- Innermost rib of a drone's outer wing, at 400 mm from the centreline. One in each wing, 200 a year.
- Datum: y aft from the wing joint's leading edge, z up from the chord plane.
- Section here: leading edge y = 51, chord 293. Heights in % at 5, 10, 20, 30, 50, 70, 80%: upper 3.3, 4.7, 6.2, 6.7, 5.6, 3.25, 2; lower 2.35, 2.9, 3.3, 3.35, 2.85, 2.1, 1.6. Each face lies farther out by 0.7 mm × its share of the chord, for the blunt trailing edge. Skins: 0.7 mm PC-ABS.
- Spar: y = 139, 2 mm thick, crossing 16° off square, open from z = 4 upward, with a 2 × 2 mm rod along each edge.
- Webs: 0.8 mm thick at y = 104, 207 and 262, crossing 18°, 13° and 10° off square, open from mid-height upward.
- The wing joiner's 22 mm sleeve passes at y = 160, z = 4, and pushes up or down with up to 110 N in flight, and aft with up to 430 N on landing.
- −10 to 55 °C.

The rib joins skins, spar and sleeve at one station. I cut it from 1.5 mm PC-ABS, the skins' own plastic, so that it grows with them in the sun. Laser cutting gives the outline and all slots in one pass, and the same piece serves both wings.

It drops on from above, so its slots open downward: to z = 4 at the spar and to mid-height at the webs. The slots are wider than the sheets they take, because those cross at an angle. A notch in the top clears the spar's upper rod.

The sleeve's hole is 22.3 mm. The aft push of 430 N presses on its edge with 430 / (22 × 1.5) = 13 MPa, and more than 30 mm of solid plastic lies behind it. Only about 1.6 mm is left under the hole, so there the bonded skin has to back it against the 110 N.

Three rounded openings save mass. The outline leaves 0.18 mm for glue.

The part in build123d (millimetres):

```python
"""First rib, drawn flat: y (aft) runs along the solid's X axis, z (up) along its Y axis, and the thickness along its Z axis. In the code, x is the distance from the centreline."""

import functools
import math
from bisect import bisect
from build123d import *

GLUE = 0.18  # glue line between a skin and what is bonded to it
FIT = 0.3  # play of printed and laser-cut pieces
PLY = 2
WING_WALL = 0.7
STATIONS = (0, 0.004, 0.0125, 0.025, 0.05, 0.1, 0.15, 0.2, 0.3, 0.4, 0.5, 0.6, 0.7, 0.8, 0.9, 0.96, 1)
FOIL = {1: (0, 0.85, 1.55, 2.25, 3.3, 4.7, 5.6, 6.2, 6.7, 6.45, 5.6, 4.5, 3.25, 2, 0.9, 0.33, 0),
        -1: (0, 0.8, 1.35, 1.8, 2.35, 2.9, 3.15, 3.3, 3.35, 3.15, 2.85, 2.5, 2.1, 1.6, 0.92, 0.4, 0)}
TRAILING_EDGE = 0.7  # half its thickness
JOINT_X, TIP_X = 278, 880
JOINT_LEAD, JOINT_TRAIL, TIP_LEAD, TIP_TRAIL = 5, 332, 233, 392
SPAR_SHARE, SPAR_START = 0.3, 283  # of the chord; x of its root
RIB_XS, RIB_SHARES, RIB_T = (400, 520, 640, 760), (0.05, 0.82), 1.5  # ribs and webs are of the skins' plastic, and grow with them in the sun
WEBS = {"Front web": (0.18, SPAR_START), "Middle web": (0.36, 408), "Rear web": (0.53, SPAR_START), "Trailing web": (0.72, SPAR_START)}  # share of the chord, x of the root
SHEAR_WEB_T = 0.8
SPAR_CAP = 2
JOINER_Y = 160
JOINER_Z = 4
SOCKET_D = 22
SOCKET_END = 403


def between(rows, x):
    """The row at x, on curves through the given rows that never overshoot them."""
    k = min(max(bisect([r[0] for r in rows], x) - 1, 0), len(rows) - 2)
    rate = lambda j, i: (rows[j + 1][i] - rows[j][i]) / (rows[j + 1][0] - rows[j][0])

    def slope(j, i):
        p, q = rate(max(j - 1, 0), i), rate(min(j, len(rows) - 2), i)
        return 2 * p * q / (p + q) if p * q > 0 else 0

    h = rows[k + 1][0] - rows[k][0]
    t = (x - rows[k][0]) / h
    return (x, *((1 + 2 * t) * (1 - t) ** 2 * rows[k][i] + t * (1 - t) ** 2 * h * slope(k, i) + t * t * (3 - 2 * t) * rows[k + 1][i] + t * t * (t - 1) * h * slope(k + 1, i) for i in range(1, len(rows[0]))))


def wing_row(x):
    share = (x - JOINT_X) / (TIP_X - JOINT_X)
    lead, trail = JOINT_LEAD + (TIP_LEAD - JOINT_LEAD) * share, JOINT_TRAIL + (TIP_TRAIL - JOINT_TRAIL) * share
    return x, lead, trail, trail - lead


@functools.cache
def foil_table(side):
    curve = Edge.make_spline([(100 * s, h) for s, h in zip(STATIONS, FOIL[side])], parameters=[math.sqrt(s) for s in STATIONS])
    return [(p.X / 100, p.Y / 100) for p in (curve @ (k / 300) for k in range(301)) if p.X >= 0]


def surface_z(row, y, side, wall=0.0):
    """Height of a wing section's upper or lower face at y, wall inside it."""
    _, lead, trail, chord = row

    def height(y):
        s = min(max((y - lead) / (trail - lead), 0), 1)
        return chord * between(foil_table(side), s)[1] + TRAILING_EDGE * s

    return side * (height(y) - wall * math.hypot(1, height(y + 0.5) - height(y - 0.5)))


def room_outline(rows, y0, y1, wall):
    """Upper and lower points, in y and z, of what fits inside all those wing sections from y0 to y1."""
    ys = [y0 + (y1 - y0) * (k / 14) ** 1.4 for k in range(15)]
    return [[(y, side * min(side * surface_z(row, y, side, wall) for row in rows)) for y in ys] for side in (1, -1)]


def opening(us, vs, radius=0.0, mode=Mode.SUBTRACT):
    """A rectangle between those pairs of coordinates, in the sketch in hand."""
    with Locations(((us[0] + us[1]) / 2, (vs[0] + vs[1]) / 2)):
        size = abs(us[1] - us[0]), abs(vs[1] - vs[0])
        RectangleRounded(*size, radius, mode=mode) if radius else Rectangle(*size, mode=mode)


def rib_outline(rows, y0, y1, inward):
    upper, lower = room_outline(rows, y0, y1, inward)
    with BuildSketch() as outline:
        with BuildLine():
            Spline(upper)
            Line(upper[-1], lower[-1])
            Spline(lower)
            Line(lower[0], upper[0])
        make_face()
    return outline.sketch


def chord_y(x, share):
    _, lead, _, chord = wing_row(x)
    return lead + share * chord


def spar_y(x):
    return chord_y(x, SPAR_SHARE)


def sweep_of(share):
    return math.atan(chord_y(JOINT_X + 1, share) - chord_y(JOINT_X, share))


def crossing(share, thickness, other):
    """The slot in a sheet of that thickness for the other one, where a rib crosses the spar or a web."""
    return other / math.cos(sweep_of(share)) + thickness * math.tan(sweep_of(share)) + FIT


SPAR_RUN = 1 / math.cos(sweep_of(SPAR_SHARE))  # along the spar for each mm of span
SPAR_LAP_Z = 4


def spar_edge(x, side, inward):
    """A point of the spar, along and up, that lies inward of the glue line under the upper (1) or lower (-1) skin."""
    return Vector((x - SPAR_START) * SPAR_RUN, surface_z(wing_row(x), spar_y(x), side, WING_WALL + GLUE) - side * inward)


def web_edge(x, share, side):
    """Height of a web's upper (1) or lower (-1) edge."""
    return side * min(side * surface_z(wing_row(x), chord_y(x, share) + v, side, WING_WALL + GLUE) for v in (-SHEAR_WEB_T / 2, SHEAR_WEB_T / 2))


def web_middle(x, share):
    return (web_edge(x, share, 1) + web_edge(x, share, -1)) / 2


x = RIB_XS[0]

row, middle = wing_row(x), x + RIB_T / 2
with BuildPart() as rib:
    with BuildSketch() as face:
        add(rib_outline([row, wing_row(x + RIB_T)], *(chord_y(x, share) for share in RIB_SHARES), WING_WALL + GLUE))
        slots = [(SPAR_SHARE, PLY, zs) for zs in ((-30, SPAR_LAP_Z), (spar_edge(x + RIB_T, 1, SPAR_CAP + FIT / 2).Y, 30))]  # for the spar and its upper cap
        for share, thickness, zs in slots + [(share, SHEAR_WEB_T, (-30, web_middle(middle, share))) for share, start in WEBS.values() if start < x]:
            half = crossing(share, RIB_T, thickness) / 2
            opening((chord_y(middle, share) - half, chord_y(middle, share) + half), zs)
        for share in (0.12, 0.24, 0.62) + (0.445,) * (x > SOCKET_END):
            top, bottom = (surface_z(row, chord_y(x, share), side) for side in (1, -1))
            with Locations((chord_y(x, share), (top + bottom) / 2)):
                SlotOverall(round(0.07 * row[3]), round(top - bottom - 9), mode=Mode.SUBTRACT)
        if x < SOCKET_END:
            with Locations((JOINER_Y, JOINER_Z)):
                Circle((SOCKET_D + FIT) / 2, mode=Mode.SUBTRACT)
    extrude(face.sketch, amount=RIB_T)

result = rib.part
```
